Design the hand knob for the sideways axis of an animation stage. It turns a lead screw of 8 mm lead, and the animator counts off steps on it, so 0.2 mm of travel must be readable.

Take the coupling's outer end face as datum. The coupling is 14 mm in diameter. A 4.95 mm shaft sticks out of it and ends 19 mm beyond that face, with a 0.5 mm chamfer. The shaft has a flat, 2 mm from its axis and 5 mm long, centred 12.75 mm out; an M4 × 8 set screw bears on it. The axis runs 25 mm above the set board.

Torque stays under 0.1 N m. Hands are dry and the room is clean. 200 a year.

Fifty divisions on 8 mm of lead give 0.16 mm each, inside the 0.2 mm asked. On a 29 mm dial the marks stand π × 29 / 50 = 1.8 mm apart, which the eye separates easily. Every fifth mark is 7 mm long, the others 4.8 mm. But the coupling beside the dial turns with it, and without something fixed to read the marks against, the 0.2 mm can't be read. So a pointer is asked of the stage's designer: screwed to the set board, its tip 25 mm up, 1 mm off the marks and 2 mm outward of the coupling's end face, where long and short marks both pass it.

The knob is turned from aluminium 6061-T6 and anodised gold. Its 30 mm grip leaves 10 mm for fingers above the board. At 0.1 N m the rim asks less than 7 N.

A 28 mm neck between dial and grip takes the set screw, away from the marks and the fingers. It is 4.5 mm wide, from 11.5 to 16 mm off the scale end, and leaves 0.25 mm on each side of the 4 mm thread; in a neck of 3.5 mm the thread would cut 0.25 mm into dial and grip. The 5 mm bore ends on a flat floor 20 mm deep, so the shaft's end sets the knob's position. The knob then overlaps the coupling by 1 mm; a recess of 15 mm diameter and 1.5 mm depth clears it.

The model, in build123d:

```python
"""Knob."""

import math
from build123d import *

EDGE = 0.3
KNOB_D, KNOB_L, KNOB_CHAMFER = 30, 38.5, 1
DIAL_D, DIAL_L, NECK_D, NECK_L = 29, 11.5, 28, 4.5  # the neck is wider than the set screw's M4 thread
KNOB_SCREW_Z = DIAL_L + NECK_L / 2
DIAL_CHAMFER = 0.5
KNOB_RECESS = (15, 1.5)  # diameter and depth, for the coupling's end
KNOB_SEAT, KNOB_REAMED = 20, 19.6  # the shaft's end stops on the bore's flat floor
TICKS, LONG_TICKS, TICK_L, LONG_TICK_L = 50, 10, 4.8, 7
TICK_CUTTER, LONG_TICK_CUTTER, TICK_DEPTH = 1, 1.5, 0.15  # cutters' diameters and depth of cut; the ticks come out 0.7 and 0.9 wide
SHAFT_BORE = 5
REAM_DRILL = SHAFT_BORE - 0.2
RADIAL = Rot(0, 90, 0)
ON_BASE = (Align.CENTER, Align.CENTER, Align.MIN)


def polar(radius, angle):
    return radius * math.cos(math.radians(angle)), radius * math.sin(math.radians(angle))


def half_section(*points):
    """A closed outline (radius, z) to revolve about Z."""
    with BuildSketch(Plane.XZ) as section:
        Polygon(*points, align=None)
    return section.sketch


def tick_circle(cutter):
    return DIAL_D / 2 + cutter / 2 - TICK_DEPTH


def graduated_knob(recess_d, recess_depth):
    """Scale end at z = 0, grip toward +z; the coupling's outer end face lies at z = 1."""
    R, bore, grip = KNOB_D / 2, SHAFT_BORE / 2, DIAL_L + NECK_L
    with BuildPart() as knob:
        revolve(half_section((recess_d / 2 + EDGE, 0), (DIAL_D / 2, 0), (DIAL_D / 2, DIAL_L - DIAL_CHAMFER), (NECK_D / 2, DIAL_L), (NECK_D / 2, grip), (R, grip),
                             (R, KNOB_L - KNOB_CHAMFER), (R - KNOB_CHAMFER, KNOB_L), (0, KNOB_L), (0, KNOB_SEAT), (REAM_DRILL / 2, KNOB_SEAT),
                             (REAM_DRILL / 2, KNOB_REAMED), (bore, KNOB_REAMED), (bore, recess_depth + EDGE), (bore + EDGE, recess_depth),
                             (recess_d / 2, recess_depth), (recess_d / 2, EDGE)), Axis.Z)
        with Locations(Pos(0, 0, KNOB_SCREW_Z) * RADIAL):
            Cylinder(2, R, align=ON_BASE, mode=Mode.SUBTRACT)
        with Locations(*[polar(tick_circle(TICK_CUTTER), 360 * k / TICKS) for k in range(TICKS) if k % (TICKS // LONG_TICKS)]):
            Cylinder(TICK_CUTTER / 2, TICK_L, align=ON_BASE, mode=Mode.SUBTRACT)
        with PolarLocations(tick_circle(LONG_TICK_CUTTER), LONG_TICKS):
            Cylinder(LONG_TICK_CUTTER / 2, LONG_TICK_L, align=ON_BASE, mode=Mode.SUBTRACT)
    return knob.part


with BuildPart() as knob:
    add(graduated_knob(*KNOB_RECESS))

result = knob.part
```
